Design the seat for a 6.3 kg battery pack, 150 wide, 260 long and 105 mm high, on the steel floor plate of an indoor robot; 600 are built a year. From the pack's centre, the floor plate has M4 threads at x ±91, y ±95, where two hold-down straps with 30 mm wide feet are screwed through this part, and the pack stands on two 140 x 30 mm rubber pads at y ±95. A hard stop pushes the pack forward (-y) with about 15 N, the rear must stay open because the pack slides out that way, once the straps are slackened and two things are taken off the floor plate: a separate 30 mm high stop, screwed on from y 130.5 rearward, and the wheel driver behind it. Suspension parts leave 228 mm of free width.

One piece of 2 mm steel does this: a floor with its front edge bent up. The front wall is 30 mm high and stands 0.5 mm clear of the pack. Even with all 15 N at its top edge it sees 15 x 30 / (200 x 2² / 6) = 3.4 MPa. The rear has no wall, and the floor ends at y 130, 0.5 mm short of the separate stop; with stop and wheel driver off and the straps slackened, the pack slides out level.

The floor is 200 mm wide, which puts each strap screw's centre 9 mm from the edge and leaves 14 mm to the suspension on either side. Its four 4.5 mm holes share the straps' screws, so it needs none of its own there.

Between the pads the floor carries nothing, so a 120 x 130 mm opening takes out about 0.24 kg. The wall's top corners are rounded to 8 mm for hands and leads. Laser cutting and one bend suit the volume, and zinc plating covers the cut edges.

The part in build123d (millimetres):

```python
"""Battery cradle."""

from build123d import *

CLEAR = {3: 3.4, 4: 4.5, 5: 5.5, 6: 6.6, 8: 9}  # clearance holes by screw size
BATTERY = (150, 260, 105)
CRADLE_T = 2
CRADLE_W = 200
CRADLE_H = 30
STRAP_Y = 95
STRAP_HOLE_X = 91
BATTERY_PLAY = 0.5
CRADLE_END_Y = BATTERY[1] / 2 + BATTERY_PLAY


def strip(points, thickness):
    """The side view (y, z) of bent sheet, from the corners of its middle line; the inside radius is one thickness."""
    with BuildSketch(Plane.YZ) as side:
        with BuildLine():
            FilletPolyline(*points, radius=1.5 * thickness)
        trace(line_width=thickness)
    return side.sketch


def four(x, y):
    """Left front, left rear, right front, right rear."""
    return [(x, -y), (x, y), (-x, -y), (-x, y)]


half = CRADLE_T / 2
front = -CRADLE_END_Y - half
with BuildPart() as cradle:
    extrude(strip([(front, CRADLE_H), (front, half), (BATTERY[1] / 2, half)], CRADLE_T), CRADLE_W / 2, both=True)
    fillet(cradle.edges().filter_by(Axis.Y).group_by(Axis.Z)[-1], 8)
    with Locations(*four(STRAP_HOLE_X, STRAP_Y)):
        Hole(CLEAR[4] / 2)
    with BuildSketch():
        RectangleRounded(120, 130, 15)
    extrude(amount=CRADLE_T, mode=Mode.SUBTRACT)

result = cradle.part
```
